A folding propeller needs a hub that carries its two blades on the motor. From the motor's top face, z = 0, a 20 mm shaft head rises 3 mm as a pilot, and the motor has four M4 threads on a 31 mm circle.

The blades pivot 38 mm either side of the shaft and swing 110° each way. Their roots are 9 mm thick and 28 mm wide, with a 12.1 mm bushed bore. Each lies between two 2.5 mm washers, with a friction washer on top that must be squeezed from 2 to 1.6 mm; all the washers have 13 mm bores. A strap plate closes the top. It has 12 mm seats, 2 mm deep, over the pivots, each with a hole for an M6 screw.

A blade weighs 120 g with its centre of mass about 200 mm out, so at 3,700 rpm it pulls with roughly 3.6 kN. Make 800 a year.

The pull of the blades decides this part. As plain cantilevers the pivot posts would carry 3.6 kN × 7 mm = 25 N m, about 160 MPa at the foot, in every flight. Standing 2 mm deep in the strap's seats, and clamped there by their M6 screws, they are held at both ends, and the bending stress falls below 90 MPa. A 0.5 mm fillet eases the foot and still clears the washers.

I mill it from 7075, with posts, pilot bore and screw holes in one set-up, so that they agree in position. The posts are 11.95 mm and tapped M6.

The base is 5 mm thick. With root and washers the stack comes to 5 + 9 + 5 + 1.6 = 20.6 mm, and that is the height of the 36 x 34 mm centre block on which the strap lies. The strap touches block and posts at once, so the 2 mm step between them is held to 0.015 mm. The block also stops the blades at the end of their swing.

The model, in build123d:

```python
"""Blade hub."""

import math
from build123d import *

ARM_ANGLES = (45, 135, 225, 315)  # of the four M4 screws round the shaft
SIDES = (1, -1)
CLEAR = {3: 3.4, 4: 4.5, 5: 5.5, 6: 6.6, 8: 9}
LEAD = 0.5  # lead-in chamfer
GASKET_SEATED = 1.6
SHAFT_HEAD = (20, 3)
HUB_PCD = 31
BLADE_PIVOT = 38
POST_D = 12
ROOT_T = 9
HUB_BASE = 5
HUB_W = 26
HUB_BLOCK = (36, 34)
WASHER_T = 2.5
POST_SEAT = 2
POST_PLAY = 0.05
POST_FILLET = 0.5
HUB_FILLET, WASHER_TOP = 5.5, HUB_BASE + ROOT_T + 2 * WASHER_T
HUB_H = WASHER_TOP + GASKET_SEATED  # the strap squeezes a silicone washer, which holds the root between its nylon washers with 1 N m


def polar(r, angle, aside=0):
    a = math.radians(angle)
    return r * math.cos(a) - aside * math.sin(a), r * math.sin(a) + aside * math.cos(a)


def discs(d, points, plane=Plane.XY):
    with BuildSketch(plane) as sketch:
        with Locations(*points):
            Circle(d / 2)
    return sketch.sketch


HUB_SCREWS = [polar(HUB_PCD / 2, a) for a in ARM_ANGLES]
HUB_POSTS = [(s * BLADE_PIVOT, 0) for s in SIDES]


def hub_plan():
    with BuildSketch() as sketch:
        SlotCenterToCenter(2 * BLADE_PIVOT, HUB_W)
        RectangleRounded(*HUB_BLOCK, 4)
        offset(amount=HUB_FILLET)
        offset(amount=-HUB_FILLET)
    return sketch.sketch


with BuildPart() as part:
    extrude(hub_plan(), HUB_BASE)
    with BuildSketch():
        RectangleRounded(*HUB_BLOCK, 4)
    extrude(amount=HUB_H)
    extrude(discs(POST_D - POST_PLAY, HUB_POSTS), HUB_H + POST_SEAT)
    fillet(part.edges().filter_by_position(Axis.Z, HUB_BASE - LEAD, HUB_BASE + LEAD).filter_by(lambda e: e.is_closed), POST_FILLET)
    chamfer(part.edges().filter_by(GeomType.CIRCLE).group_by(Axis.Z)[-1].filter_by(lambda e: e.is_closed), LEAD)
    Hole(SHAFT_HEAD[0] / 2)
    with Locations(*HUB_SCREWS):
        Hole(CLEAR[4] / 2)
    with Locations(*HUB_POSTS):
        Hole(6 / 2)  # M6

result = part.part
```
